Under a conveyor's belt lies a bed in two halves that keeps the cartons from sagging. This is the left half. Datum: the driven roller's axis and the belt's middle; x along, y left, z up from the frame's top, in mm.

- Rollers 88 across at x 0 and 1,070.
- The frame's side beam carries it: y 255 to 295, x 36 to 1,034. So do two cross members, 40 wide, at x 250 and 820. All are level at z 0.
- M8 screws from above into the beam at y 275, x 805, 865 and 1,020; they also hold other fittings.
- From x 72 to 570 a sloping transfer plate hangs over the bed's outer edge. Its underside comes down to z 3.28 at y 295.
- The belt's underside runs at z 4. A strip under its middle, 6 wide and 3 deep, must never rub on the cross members.
- Cartons up to 10 kg slide past on the belt.
- 120 a year.

Thickness comes first. When the belt sags onto the bed, its 3 mm strip hangs down beside the sheet. At 3.04 mm the bed lies 1 mm below the freely running belt, but keeps the strip only 0.04 mm off the cross members. Such sheet varies by about 0.1 mm, so over flat cross members the strip can rub. A sheet of 3.5 mm would run into the transfer plate. Instead, the cross members' designer is asked for a groove for the strip in the tops of both, 12 mm wide and 1 mm deep, at the belt's middle. The strip then clears them by 1.04 mm, and by 0.94 mm if the sheet is 0.1 mm thin. Without that groove the bed misses the need.

The sheet is bare 5052 aluminium, laser-cut flat. It runs from y 4, which makes an 8 mm lane for the strip together with the other half, to the beam's outer edge at 295. Its length of 998 mm is the beam's, and clears both rollers. The loaded belt drags over both ends, and its strip runs along the lane, and edges left square by the laser would wear them. So the sheet's upper edge is rounded by 0.5 mm all round after cutting.

A small 10 kg carton can lie wholly on this half, with 98 N. Midway between the cross members, 530 mm apart, that gives 98 x 530 / 4 / 387 mm³ = 34 MPa, even without the beam's help.

Three 9 mm holes take the M8 screws, all toward the far end. The rest simply lies on the frame.

CAD program (build123d, mm):

```python
"""Short bed. x and y are the brief's, but z is counted from the floor: the frame's top, on which the bed lies, is at z 923."""

import math
from typing import NamedTuple
from build123d import *

X = Vector(1, 0, 0)
Y = Vector(0, 1, 0)
Z = Vector(0, 0, 1)
CUT = Mode.SUBTRACT
DRILL_POINT = 0.3  # length of a 118 degree point, in diameters
STOCK = 3  # on the machined faces of castings, which are drawn without their small inside fillets
LEAD_IN = 0.5


class Seat(NamedTuple):
    """Round machined recesses: floors at the points, open for reach along out. inner is the hole that is there already."""
    name: str
    points: list
    out: Vector
    d: float
    reach: float
    inner: float = 0
    mouth: float = 0  # a seat that fits has a lead-in this far above its floor


class Land(NamedTuple):
    """A milled flat or pocket, w along across by h, with corners of radius r."""
    name: str
    at: Vector
    out: Vector
    across: Vector
    w: float
    h: float
    reach: float = STOCK + 1
    r: float = 26


class Sheet(NamedTuple):
    t: float
    sketch: Sketch
    flanges: tuple = ()
    r: float = 0
    on: Plane = Plane.XY


def facing(at, out):
    """The plane through at whose normal is out; its x is the next axis round."""
    out = Vector(out)
    return Plane(Vector(at), x_dir=X if abs(out.Z) > 0.99 else Z if abs(out.Y) > 0.01 else Y, z_dir=out)


CONVEYORS = {"Long": (1390, (-1372, 635), -90, (300, 1145)), "Short": (1070, (-1693, -1115), 0, (3, 1067))}  # length, place, heading, legs
SERIES, BEAM_HEIGHT, BEAM_MIDDLE, BEAM_START = 40, 80, 275, 36
ROLLER_AXIS = 883
TRACKING_GROOVE = (8, 3.5)
BEAM_OUTSIDE = BEAM_MIDDLE + SERIES / 2
BEAM_TOP = ROLLER_AXIS + BEAM_HEIGHT / 2
BED_T = 3.04
STRIP = 25.4
STRIP_WALL = 3.175
STRIPS = {"Edge strip": (190, (65, 125), STRIP_WALL), "Long edge bar": (920, (60, 460, 860), STRIP), "Short edge bar": (230, (40, 190), 22.225)}  # length, screws, thickness under them
EDGE_PIECES = {"Long": [(name, x, side) for side in (-1, 1) for name, x in (("Edge strip", 30), ("Long edge bar", 235), ("Edge strip", 1170))],
               "Short": [("Edge strip", 0, -1), ("Short edge bar", 195, -1), ("Edge strip", 550, -1), ("Edge strip", 740, 1)]}
EYES = {"Long": 1162.5, "Short": 1020}


def plan(z):
    return Plane.XY.offset(z)


def outline(points, r=0):
    """A polygon; a third number, or r, rounds a corner."""
    if sum(a[0] * b[1] - b[0] * a[1] for a, b in zip(points, [*points[1:], points[0]])) < 0:
        points = points[::-1]
    with BuildSketch() as sketch:
        Polygon(*[p[:2] for p in points], align=None)
        for p in points:
            if radius := p[2] if len(p) > 2 else r:
                fillet(sketch.vertices().sort_by_distance((*p[:2], 0))[0], radius)
    return sketch.sketch


def oblong(x0, x1, y0, y1, r=0):
    return outline([(x0, y0), (x1, y0), (x1, y1), (x0, y1)], r)


def centred(w, h, r=0, at=(0, 0)):
    return oblong(at[0] - w / 2, at[0] + w / 2, at[1] - h / 2, at[1] + h / 2, r)


def discs(d, points=((0, 0),)):
    with BuildSketch() as sketch:
        with Locations(*[tuple(p)[:2] for p in points]):
            Circle(d / 2)
    return sketch.sketch


def pad(plane, sketch, amount, mode=Mode.ADD):
    extrude(plane * sketch, amount, dir=plane.z_dir, mode=mode)


def machine(cuts):
    """Takes seats, lands and holes out of the part that is being built."""
    for cut in cuts:
        if isinstance(cut, Land):
            pad(Plane(cut.at, x_dir=cut.across, z_dir=cut.out), centred(cut.w, cut.h, cut.r), cut.reach, CUT)
            continue
        r = cut.d / 2
        if isinstance(cut, Seat):
            mouth = [(r, cut.mouth - LEAD_IN), (r + 2 * LEAD_IN, cut.mouth + LEAD_IN), (r, cut.mouth + LEAD_IN)] if cut.mouth else []
            profile = [(0, 0), (r, 0), *mouth, (r, cut.reach), (0, cut.reach)]
        else:
            mouth = [(r, -cut.thread), (cut.tap / 2, -cut.thread), (cut.tap / 2, 1)] if cut.tap else [(r, 1)]
            profile = [(0, -cut.depth - DRILL_POINT * cut.d), (r, -cut.depth), *mouth, (0, 1)]
        tool = Solid.revolve((Plane.XZ * outline(profile)).face(), 360, Axis.Z)
        add([facing(p, cut.out).location * tool for p in cut.points], mode=CUT)


def fold(sheet):
    """Adds a sheet with its bends and flanges to the part that is being built."""
    def leaf(place, sketch, flanges):
        if sketch:
            pad(Plane(place), sketch, sheet.t)
        for flange in flanges:
            edge = Vector(flange.b) - Vector(flange.a)
            root = place * Pos(*flange.a) * Rot(0, 0, math.degrees(math.atan2(edge.Y, edge.X)))
            centre = Pos(0, 0, sheet.t + sheet.r if flange.angle > 0 else -sheet.r)
            hinge = Plane(root * centre)
            revolve(root * (Plane.XZ * oblong(0, edge.length, 0, sheet.t)), Axis(hinge.origin, hinge.x_dir * math.copysign(1, flange.angle)), abs(flange.angle))
            leaf(root * centre * Rot(flange.angle, 0, 0) * centre.inverse(), flange.sketch, flange.flanges)
    leaf(sheet.on.location, sheet.sketch, sheet.flanges)


def edge_screws(which):
    return [(x + along, hand * BEAM_MIDDLE) for name, x, hand in EDGE_PIECES[which] for along in STRIPS[name][1]] + [(EYES[which], BEAM_MIDDLE)]


def slider_bed(which, hand):
    """One half of it. The long conveyor's halves are alike, and one lies upside down."""
    half = oblong(BEAM_START, CONVEYORS[which][0] - BEAM_START, hand * TRACKING_GROOVE[0] / 2, hand * BEAM_OUTSIDE, 3)
    return Sheet(BED_T, half - discs(9, edge_screws(which)), on=plan(BEAM_TOP))


sheet = slider_bed("Short", 1)
cuts = ()

with BuildPart() as part:
    fold(sheet)
    machine(cuts)
    fillet(part.faces().sort_by(Axis.Z)[-1].outer_wire().edges(), 0.5)  # the belt drags over the ends, and its strip runs along the lane

result = part.part
```
